Design the shaft of a servo motor. Stations are mm behind the mounting face.

- Pinion: spline JIS D 2001 30 x 28 x 1, from -51 to at least -20.
- Seal lip on 32, at 0.5.
- Bearings: bore 35, 13 to 30; bore 30, 152 to 168, with a 2.5 supporting ring before it and a 1.5 circlip behind.
- Rotor core: bore 40, 37 to 93, with a 1.5 plate before it; each sheet has a tab 3.9 wide and 1.6 high.
- Brake hub: bore 35, 97.5 to 122.5, sliding 1 either way; key 10 x 8 x 22.
- Resolver rotor: bore 17, 171.9 to 198.5; key 3 x 3 x 12, in line with the tabs; M16 x 1 nut behind.
- Hexagon, 12 across flats, ending at 216.5.

Peak torque is 55 N m, with 600 N across the shaft at -37.5. The hexagon takes 22 N m. Yearly need: 12,000.

Everything on this shaft but the keys slides on from one end or the other, so the diameters fall both ways from a single 44 mm collar. The collar's front stops the bearing at 30; its rear stops the rotor's plate at 35.5.

It is turned from quenched and tempered 42CrMo4 bar. The spline is hobbed and the drive end induction-hardened for the teeth and the seal lip; the seats are ground, with undercuts for the wheel.

The hob needs room to run out, so a 26 mm groove follows the teeth. It is the weakest drive-end section: 16 × 55,000 / (π × 26³) = 16 MPa in torsion, and 11 MPa in bending from 600 N at 31.5 mm.

The core seat is 40.06 mm for a press fit, with a 4 mm keyway for the tabs. All three keyways lie in one line, which clocks the resolver to the core. The hexagon sees about 5.3 × 22,000 / 12³ = 67 MPa.

The model, in CadQuery:

```python
"""Shaft."""

from math import acos, cos, degrees, pi, radians, sin, tan
import cadquery as cq

LEAD_IN = 0.5
HOUSING_END_Z = 197.5
ROTOR_Z = 37
ROTOR_BORE = 40
BALANCE_T = 1.5
CORE_KEYWAY_W = 4
CORE_KEYWAY_DEPTH = 2
FRONT_BEARING, FRONT_BEARING_Z = (35, 72, 17), 13  # 6207
REAR_BEARING, REAR_BEARING_Z = (30, 62, 16), 152  # 6206
SUPPORT_RING = (30, 42, 2.5)  # DIN 988
SHAFT_SEAL = (32, 47, 7)
BRAKE_HUB_Z = 97.5
BRAKE_HUB_L = 25
HUB_TRAVEL = 1
RESOLVER_BORE = 17
RESOLVER_L = 26
RESOLVER_NUT_Z = 198.5
CLAMP_PRESS = 0.4  # the resolver stands so far above the clamp's bosses
RESOLVER_Z = HOUSING_END_Z + CLAMP_PRESS - RESOLVER_L
SHAFT_TIP_Z = -51
SPLINE_END_Z = -18
SPLINE_TEETH, SPLINE_MODULE, SPLINE_D, SPLINE_ANGLE, SPLINE_SHIFT, SPLINE_PLAY = 28, 1, 29.8, 20, 0.8, 0.03
SPLINE_BLANK_D = SPLINE_MODULE * (SPLINE_TEETH + 2 * SPLINE_SHIFT + 2)
SPLINE_ROOT_D = SPLINE_BLANK_D - 4.5 * SPLINE_MODULE  # a full-depth hob cuts 0.25 under the standard's root
RUNOUT_D, TRACK_Z, COLLAR_D, HUB_SEAT_D, NUT_THREAD, HEX_Z, HEX_AF, SHAFT_END_Z = 26, -6, 44, 35, 16, 208, 12, 216.5
BRAKE_KEY = dict(w=10, l=22, depth=5, seat=HUB_SEAT_D, z=BRAKE_HUB_Z + BRAKE_HUB_L / 2)
RESOLVER_KEY = dict(w=3, l=12, depth=1.8, seat=RESOLVER_BORE, z=RESOLVER_Z + RESOLVER_L / 2)
CLIP_GROOVE_W = 1.6
REAR_CLIP_D = 28.6
HUB_SHOULDER_Z, HUB_END_Z = BRAKE_HUB_Z - HUB_TRAVEL, BRAKE_HUB_Z + BRAKE_HUB_L
REAR_SHOULDER_Z, REAR_CLIP_Z = REAR_BEARING_Z - SUPPORT_RING[2], REAR_BEARING_Z + REAR_BEARING[2]
SEAT_PRESS = 0.015
CORE_PRESS = 0.06
SEAT_PLAY = 0.02
CENTRE_D = 5


def polar(r, angle):
    return r * cos(radians(angle)), r * sin(radians(angle))


def turned(*corners):
    """A round piece, by the corners (radius, z) of half its section."""
    return cq.Workplane("XZ").polyline(corners).close().revolve(360, (0, 0), (0, 1))


def nose(r, z, way):
    """The lead-in of a spigot of radius r that begins at z and runs along way."""
    return [(r - LEAD_IN, z), (r, z + way * LEAD_IN)]


COLLAR_Z = FRONT_BEARING_Z + FRONT_BEARING[2]
CORE_SEAT_Z = ROTOR_Z - BALANCE_T
TRACK_R, FRONT_SEAT_R, REAR_SEAT_R, HUB_SEAT_R = SHAFT_SEAL[0] / 2, (FRONT_BEARING[0] + SEAT_PRESS) / 2, (REAR_BEARING[0] + SEAT_PRESS) / 2, (HUB_SEAT_D - SEAT_PLAY) / 2
CORE_SEAT_R, RESOLVER_SHAFT_R = (ROTOR_BORE + CORE_PRESS) / 2, (RESOLVER_BORE - SEAT_PLAY) / 2
FRONT_SEAT_Z, HUB_SEAT_END_Z = FRONT_BEARING_Z - 2, HUB_END_Z + 2 * HUB_TRAVEL
SHAFT_FRONT = [(SPLINE_D / 2 - 1.5, SHAFT_TIP_Z), (SPLINE_D / 2, SHAFT_TIP_Z + 1.5), (SPLINE_D / 2, TRACK_Z), (TRACK_R, TRACK_Z + 2.5), (TRACK_R, FRONT_SEAT_Z),
               *nose(FRONT_SEAT_R, FRONT_SEAT_Z, 1), (FRONT_SEAT_R, COLLAR_Z), *nose(COLLAR_D / 2, COLLAR_Z, 1)]
SHAFT_REAR = [*nose(6.75, SHAFT_END_Z, -1), (6.75, HEX_Z), (NUT_THREAD / 2 - 0.7, HEX_Z), (NUT_THREAD / 2, HEX_Z - 0.7), (NUT_THREAD / 2, RESOLVER_NUT_Z - 2), (RESOLVER_SHAFT_R, RESOLVER_NUT_Z - 2.5),
              (RESOLVER_SHAFT_R, RESOLVER_Z), *nose(REAR_SEAT_R, RESOLVER_Z, -1), (REAR_SEAT_R, REAR_SHOULDER_Z), (HUB_SEAT_D / 2 - 0.25, REAR_SHOULDER_Z), (HUB_SEAT_D / 2 - 0.25, HUB_SEAT_END_Z + 1),
              (HUB_SEAT_R, HUB_SEAT_END_Z), (HUB_SEAT_R, HUB_SHOULDER_Z), (CORE_SEAT_R - 0.5, HUB_SHOULDER_Z), (CORE_SEAT_R, HUB_SHOULDER_Z - 1.5), (CORE_SEAT_R, CORE_SEAT_Z), (COLLAR_D / 2, CORE_SEAT_Z)]
FRONT_GROOVES = [(RUNOUT_D, SPLINE_END_Z, TRACK_Z - SPLINE_END_Z), (SHAFT_SEAL[0] - 0.6, FRONT_SEAT_Z - 2, 2), (FRONT_BEARING[0] - 0.6, COLLAR_Z - 2, 2)]
REAR_GROOVES = [(NUT_THREAD - 1.6, RESOLVER_NUT_Z - 2, 2), (RESOLVER_BORE - 0.6, RESOLVER_Z, 2), (REAR_CLIP_D, REAR_CLIP_Z, CLIP_GROOVE_W), (REAR_BEARING[0] - 0.6, REAR_SHOULDER_Z, 2),
                (HUB_SEAT_D - 0.6, HUB_SHOULDER_Z, 1.5), (ROTOR_BORE - 0.4, CORE_SEAT_Z, 0.5)]
CORE_KEYWAY = dict(w=CORE_KEYWAY_W, l=HUB_SHOULDER_Z - ROTOR_Z + CORE_KEYWAY_W, depth=CORE_KEYWAY_DEPTH, seat=ROTOR_BORE, z=(ROTOR_Z + HUB_SHOULDER_Z) / 2)  # open to the rear


def keyway_floor(key):
    return cq.Plane(origin=(0, key["seat"] / 2 - key["depth"], key["z"]), xDir=(0, 0, 1), normal=(0, 1, 0))


def half_tooth(r):
    """Half the angle that a tooth of the spline takes up at radius r, in radians."""
    pressure = radians(SPLINE_ANGLE)
    here = acos(SPLINE_TEETH * SPLINE_MODULE / 2 * cos(pressure) / r)
    return (pi / 2 + 2 * SPLINE_SHIFT * tan(pressure) - SPLINE_PLAY / SPLINE_MODULE) / SPLINE_TEETH + tan(pressure) - pressure - tan(here) + here


def spline_gap():
    """The gap between two involute teeth of the spline, about the x axis."""
    radii = (SPLINE_ROOT_D / 2, (SPLINE_ROOT_D + SPLINE_D) / 4, SPLINE_D / 2 + 0.1)
    flank = [polar(r, 180 / SPLINE_TEETH - degrees(half_tooth(r))) for r in radii]
    other = [(x, -y) for x, y in flank]
    return (
        cq.Workplane("XY", origin=(0, 0, SHAFT_TIP_Z))
        .moveTo(*flank[0])
        .threePointArc(flank[1], flank[2])
        .lineTo(*other[2])
        .threePointArc(other[1], other[0])
        .close()
        .extrude(SPLINE_END_Z - SHAFT_TIP_Z)
    )


def make_shaft():
    shaft = turned((0, SHAFT_TIP_Z), *SHAFT_FRONT, *reversed(SHAFT_REAR), (0, SHAFT_END_Z))
    for d, z, width in FRONT_GROOVES + REAR_GROOVES:
        shaft = shaft.cut(turned((d / 2, z), (COLLAR_D, z), (COLLAR_D, z + width), (d / 2, z + width)))

    gap = spline_gap().val()
    shaft = shaft.cut(cq.Workplane("XY").polarArray(0, 0, 360, SPLINE_TEETH).eachpoint(lambda loc: gap.moved(loc)))

    for key in (BRAKE_KEY, RESOLVER_KEY, CORE_KEYWAY):
        shaft = shaft.cut(cq.Workplane(keyway_floor(key)).slot2D(key["l"], key["w"]).extrude(COLLAR_D / 2))

    shaft = shaft.cut(
        cq.Workplane("XY", origin=(0, 0, HEX_Z))
        .circle(NUT_THREAD / 2)
        .polygon(6, HEX_AF / cos(radians(30)))
        .extrude(SHAFT_END_Z - HEX_Z)
    )

    for z, way in ((SHAFT_TIP_Z, 1), (SHAFT_END_Z, -1)):  # 60 degree centre holes
        shaft = shaft.cut(turned((0, z), (CENTRE_D / 2, z), (0, z + way * CENTRE_D / 2 / tan(radians(30)))))
    return shaft


result = make_shaft()
```
